- One case for three uses in a satellite: battery, power unit, encoder. Three a year.
- Datum: deck top and spin axis, x outward. Four M4 deck threads at x = 217 and 290, y = ±77 mm, screwed from above.
- Room: a 45° sector of the deck, out to the hood at x = 338 mm.
- A flat lid of 1.5 mm closes it at 80 mm height, and a connector to the roof stands on the lid, from 81.5 mm up.
- Three M16 × 0.75 sockets in the inner face, 56 mm up, at y = −30, 0 and 30 mm.
- Contents, either: 92 mm square boards on M3 standoffs, 82 mm apart, centred on x = 268 mm, and in the power unit two 25 W resistors that shed their heat into the floor, 23 W together at most (33 ohm each, at 19.6 V). The deck below is phenolic laminate and leads hardly any of it away.
- Or: thirteen cells of 14 × 46 × 62 mm with 6 mm posts, in two rows, and a fuse; 1.44 kg.
- Load: 15 g downward, and 6.7 g outward on the battery while the stack spins at 150 rpm.

The battery sets the inside. Two rows of seven places need about 99 × 92 mm and 68 mm of height, and the case of 125 × 140 × 80 mm holds them over a 5 mm floor. The spin throws them outward with 95 N; the walls stand clear of them, so epoxy paste under the cells takes it.

Three cases a year are milled from solid 6061. That gives heavy and thin places in one piece: 2 mm sides and back, a 6 mm front with eight turns of thread for each socket, and 17 mm corner posts for the lid's M3 screws. The posts stand 106 mm apart, so the cell rows pass between them.

The floor carries the M3 threads for both boards and resistors, and spreads the resistors' heat into the case. In bare aluminium the case can't get rid of it: with no air and a phenolic deck, its 0.06 m² at an emissivity of 0.1 would have to reach about 250 °C to radiate 23 W to surroundings at 20 °C. So the power unit's case is painted black outside, with an emissivity of 0.85 or more, and its threads and seats are left bare. The same paint is asked of the lid's designer for the outside of this unit's lid. That holds both near 80 °C; under a bare lid the case would reach about 94 °C. Feet 6 mm thick reach out past the sides, so the deck screws can be driven with the lid on. Pocket corners of 10.5 mm radius let a 20 mm cutter reach the floor.

CAD program (CadQuery, mm):

```python
"""Bay case."""

import cadquery as cq

BAY_IN, BAY_OUT, BAY_W = 200, 325, 140
BAY_SCREWS, BAY_FOOT_T = [(x, y) for x in (217, 290) for y in (-77, 77)], 6
SHUNT_XS = (250, 286)
SHUNT_SCREW_AT = (9.9, 9.15)
BAY_CASE_H = 80
BAY_CASE_FLOOR = 5
BAY_CASE_WALL = 2
BAY_CASE_FRONT = 6
BAY_CASE_POST = 17
SOCKET_Z = 56
SOCKET_YS = (-30, 0, 30)
CARD_X = 268
CARD_SCREW_PITCH = 82
COARSE_PITCH = {3: 0.5}

BAY_X = (BAY_IN + BAY_OUT) / 2
SHUNT_SCREWS = [(side * SHUNT_SCREW_AT[0], side * SHUNT_SCREW_AT[1]) for side in (-1, 1)]
BAY_LID_SCREWS = [(x, y) for x in (BAY_IN + 7, BAY_OUT - 7) for y in (7 - BAY_W / 2, BAY_W / 2 - 7)]
CARD_SCREWS = [(x * CARD_SCREW_PITCH / 2, y * CARD_SCREW_PITCH / 2) for x in (-1, 1) for y in (-1, 1)]
FLOOR_SCREWS = [
    *[(CARD_X + x, y) for x, y in CARD_SCREWS],
    *[(at + x, y) for at in SHUNT_XS for x, y in SHUNT_SCREWS],
]


def bay_foot():
    """The flange by which a unit is screwed down from above."""
    (near, _), (far, y) = BAY_SCREWS[0], BAY_SCREWS[-1]
    half = [(BAY_IN, BAY_W / 2), (near - 8, y + 7), (far + 8, y + 7), (BAY_OUT, BAY_W / 2)]
    return (
        cq.Workplane("XY")
        .polyline(half + [(u, -v) for u, v in half[::-1]])
        .close()
        .extrude(BAY_FOOT_T)
        .edges("|Z").edges("<X or >X").fillet(5)
        .edges("|Z").edges("<Y or >Y").fillet(6)
    )


def bay_cavity():
    """The room inside the case, between the four lid posts."""
    front, back, side = BAY_IN + BAY_CASE_FRONT, BAY_OUT - BAY_CASE_WALL, BAY_W / 2 - BAY_CASE_WALL
    post_front, post_back, post_side, r = BAY_IN + BAY_CASE_POST, BAY_OUT - BAY_CASE_POST, BAY_W / 2 - BAY_CASE_POST, 10.5
    half = [
        (back, post_side), (post_back, post_side), (post_back, side),
        (post_front, side), (post_front, post_side), (front, post_side),
    ]
    back_posts = cq.selectors.BoxSelector(
        (post_back - 1, -post_side - 1, 0), (post_back + 1, post_side + 1, 2 * BAY_CASE_H)
    )
    return (
        cq.Workplane("XY", origin=(0, 0, BAY_CASE_FLOOR))
        .polyline(half + [(x, -y) for x, y in half[::-1]])
        .close()
        .extrude(BAY_CASE_H)
        .edges("|Z").edges(back_posts).fillet(4)
        .edges("|Z").edges("<X or >X or <Y or >Y").fillet(r)
    )


def make_bay_case():
    """One case serves the battery, the power unit and the encoder. The power unit's is painted black outside, but for threads and seats."""
    case = (
        cq.Workplane("XY", origin=(BAY_X, 0, 0))
        .box(BAY_OUT - BAY_IN, BAY_W, BAY_CASE_H, centered=(True, True, False))
        .edges("|Z").fillet(5)
        .union(bay_foot())
        .cut(bay_cavity())
    )
    foot_top = cq.Workplane("XY", origin=(0, 0, BAY_FOOT_T))
    floor = cq.Workplane("XY", origin=(0, 0, BAY_CASE_FLOOR))
    top = cq.Workplane("XY", origin=(0, 0, BAY_CASE_H))
    front_inside = cq.Workplane("YZ", origin=(BAY_IN + BAY_CASE_FRONT, 0, SOCKET_Z))
    pitch = COARSE_PITCH[3]
    return (
        case
        .copyWorkplane(foot_top).pushPoints(BAY_SCREWS).hole(4.5, BAY_FOOT_T)
        .copyWorkplane(floor).pushPoints(FLOOR_SCREWS).hole(3, BAY_CASE_FLOOR)
        .copyWorkplane(top).pushPoints(BAY_LID_SCREWS).hole(3 - pitch, 8 + 3 * pitch)
        .copyWorkplane(top).pushPoints(BAY_LID_SCREWS).hole(3, 8)
        .copyWorkplane(front_inside).pushPoints([(y, 0) for y in SOCKET_YS]).hole(16, BAY_CASE_FRONT)
    )


result = make_bay_case()
```
